- Carries a magnet ring round a stator and drives the sun pinion. Heights run from its back.
- Steel ring: 66.4 JS7 bore, 69 outside, rear face at 4.3. It must stay tight at -20 °C.
- 28 magnets stand at 5.7, between 31.25 and 32.95 mm from the axis.
- Sun's tail: 14 teeth, pilot 4.78 mm from 2.7, tight at 4.83 from 7.4 to 10.4.
- Bearing 8 x 16 x 4: from 2.5 to 6.5, held by its fit alone.
- Disc magnet, 6 x 2.5, flush with the back.
- Fixed parts in front: tube and cap, 40 mm across, at 2.5; coils at 3.15, from 22 to 30 mm radius. They need cooling air.
- The hub passes through a 9 mm bore between 7.2 and 10.8.
- 3.6 N m at stall, 3,096 rpm.
- 1,500 a year.

This plate is light 7075, but aluminium shrinks more than the steel ring in the cold. Over 40 K that is 11e-6 × 66.4 × 40 = 0.03 mm. I make the spigot 66.48 mm, held to js7, so the fit starts at 0.05 mm or more and keeps 0.02. The ring goes on hot.

Spigot, journal and bore are finished in one chucking so that the magnets run true to the sun. The floor is 2 mm thick, 0.5 mm behind the fixed parts. Six windows between 5 mm spokes let air through to the coils.

The bearing seat is 8.004 mm. Above it the hub drops to 7.8 mm, because the tight part of the sun lies there and may swell it. The serration is broached right through, and at stall its tight length bears about 110 MPa. The back falls away from the 69 mm rim to 61 mm.

The model, in FreeCAD:

```python
"""Rotor plate."""

import math
import FreeCAD as App
import Part
from FreeCAD import Vector

DIAMETER = 69
LEAD_IN = 0.3  # chamfer on seats, spigots and rims
EDGE = 0.2  # broken edge
SHRINK = 0.08  # the spigot is so much over the rotor ring's bore
ROTOR_BEARING = (8, 16, 4, 2.4, 9)  # W 618/8-2Z, which floats in the cap
ROTOR_SEAT = ROTOR_BEARING[0] + 0.004
MODULE = 0.3
PRESSURE_ANGLE = 20
SUN_TEETH = 14
SUN_SHIFT = 0.5
SUN_THINNING = 0.008
LEAD_RELIEF = 0.016
TAIL_THINNING = SUN_THINNING + LEAD_RELIEF
STACK_TOP = 18.7
MAGNET_L = 13
MAGNET_Z = STACK_TOP - MAGNET_L
YOKE_Z = 4.3
SPIGOT_D, SPIGOT_BORE = 66.4, 62.6
SPIGOT_SEAT = SPIGOT_D + SHRINK  # the ring is warmed and shrunk on
RIM_Z, BACK_D = 2.4, 61  # the plate falls away from its rim to this diameter
FLOOR_T, FLOOR_R = 2, 1.5
WINDOWS, WINDOW_IN, WINDOW_OUT, SPOKE_W, WINDOW_R = 6, 13, 27.5, 5, 3.5
HUB_TOP, HUB_SHOULDER_D, HUB_D = 10.4, 10, 7.8  # above its bearing the hub is relieved, and may swell over the sun
ROTOR_BEARING_Z = 2.5
JOURNAL_TOP = ROTOR_BEARING_Z + ROTOR_BEARING[2]
SERRATION_D, SERRATION_BORE = 4.8, 4  # the sun's teeth, ground down, in the hub
ENCODER_D, ENCODER_T, ENCODER_PLAY = 6, 2.5, 0.1  # for the chip on the buyer's driver


def polar(radius, angle):
    return Vector(radius * math.cos(math.radians(angle)), radius * math.sin(math.radians(angle)), 0)


def half_section(*corners):
    """A turned piece's section in the XZ plane, from (diameter, z) or (diameter, z, chamfer)."""
    points = [Vector(c[0] / 2, 0, c[1]) for c in corners]
    outline = []
    for i, c in enumerate(corners):
        p = points[i]
        if len(c) == 3:
            for q in (points[i - 1], points[(i + 1) % len(points)]):
                outline.append(p + (q - p).normalize() * c[2])
        else:
            outline.append(p)
    return Part.Face(Part.makePolygon(outline + outline[:1]))


def tooth_flank(teeth, shift, thinning, low, high, steps=4):
    """An involute flank between two radii: (radius, angle from the tooth's middle)."""
    alpha = math.radians(PRESSURE_ANGLE)
    base = MODULE * teeth / 2 * math.cos(alpha)
    at_base = (math.pi / 2 + 2 * shift * math.tan(alpha) - thinning / MODULE) / teeth + math.tan(alpha) - alpha
    first, last = (math.sqrt(max((r / base) ** 2 - 1, 0)) for r in (low, high))
    rolls = [math.sqrt(first**2 + (last**2 - first**2) * k / steps) for k in range(steps + 1)]
    return [(base * math.hypot(1, t), math.degrees(at_base - t + math.atan(t))) for t in rolls]


def spline(points):
    curve = Part.BSplineCurve()
    curve.interpolate(points)
    return curve.toShape()


def toothed(teeth, flank, root, tip):
    """A gear's outline with a tooth on +x; arcs through the root and tip radii join the flanks."""
    pitch = 360 / teeth
    (low, wide), (high, narrow) = flank[0], flank[-1]
    edges = []
    for k in range(teeth):
        mid = k * pitch
        edges += [
            spline([polar(r, mid - a) for r, a in flank]),
            Part.Arc(polar(high, mid - narrow), polar(tip, mid), polar(high, mid + narrow)).toShape(),
            spline([polar(r, mid + a) for r, a in reversed(flank)]),
            Part.Arc(polar(low, mid + wide), polar(root, mid + pitch / 2), polar(low, mid + pitch - wide)).toShape(),
        ]
    return Part.Face(Part.Wire(edges))


SERRATION_FLANK = tooth_flank(SUN_TEETH, SUN_SHIFT, TAIL_THINNING, SERRATION_BORE / 2, SERRATION_D / 2)


def window_solids():
    ring = Part.makeCylinder(WINDOW_OUT, FLOOR_T).cut(Part.makeCylinder(WINDOW_IN, FLOOR_T))
    spoke = Part.makeBox(2 * WINDOW_OUT, SPOKE_W, FLOOR_T, Vector(0, -SPOKE_W / 2, 0))
    for k in range(WINDOWS):
        ring = ring.cut(spoke.rotated(Vector(0, 0, 0), Vector(0, 0, 1), k * 360 / WINDOWS))
    windows = []
    for window in ring.Solids:
        upright = [e for e in window.Edges if abs(e.Vertexes[0].Z - e.Vertexes[-1].Z) > FLOOR_T / 2]
        windows.append(window.makeFillet(WINDOW_R, upright))
    return windows


hub, pocket = ROTOR_SEAT, ENCODER_D + ENCODER_PLAY
plate = half_section(
    (pocket, 0, LEAD_IN), (BACK_D, 0), (DIAMETER, RIM_Z), (DIAMETER, YOKE_Z), (SPIGOT_SEAT, YOKE_Z), (SPIGOT_SEAT, MAGNET_Z, LEAD_IN),
    (SPIGOT_BORE, MAGNET_Z), (SPIGOT_BORE, FLOOR_T), (HUB_SHOULDER_D, FLOOR_T), (HUB_SHOULDER_D, ROTOR_BEARING_Z), (hub, ROTOR_BEARING_Z),
    (hub, JOURNAL_TOP), (HUB_D, JOURNAL_TOP + LEAD_IN), (HUB_D, HUB_TOP, LEAD_IN),
    (SERRATION_BORE, HUB_TOP, LEAD_IN), (SERRATION_BORE, ENCODER_T), (pocket, ENCODER_T),
).revolve(Vector(0, 0, 0), Vector(0, 0, 1), 360)

floor_corner = [
    e for e in plate.Edges
    if isinstance(e.Curve, Part.Circle)
    and abs(e.Curve.Radius - SPIGOT_BORE / 2) < 1e-4
    and abs(e.Curve.Center.z - FLOOR_T) < 1e-4
]
plate = plate.makeFillet(FLOOR_R, floor_corner)

for window in window_solids():  # for cooling air
    plate = plate.cut(window)
window_edges = [
    e for e in plate.Edges
    if all(abs(v.Z) < 1e-4 and pocket < math.hypot(v.X, v.Y) < WINDOW_OUT + EDGE for v in e.Vertexes)
]
plate = plate.makeChamfer(EDGE, window_edges)

serration = toothed(SUN_TEETH, SERRATION_FLANK, SERRATION_BORE / 2, SERRATION_D / 2)
plate = plate.cut(serration.extrude(Vector(0, 0, HUB_TOP)))

result = plate
Part.show(result)
```
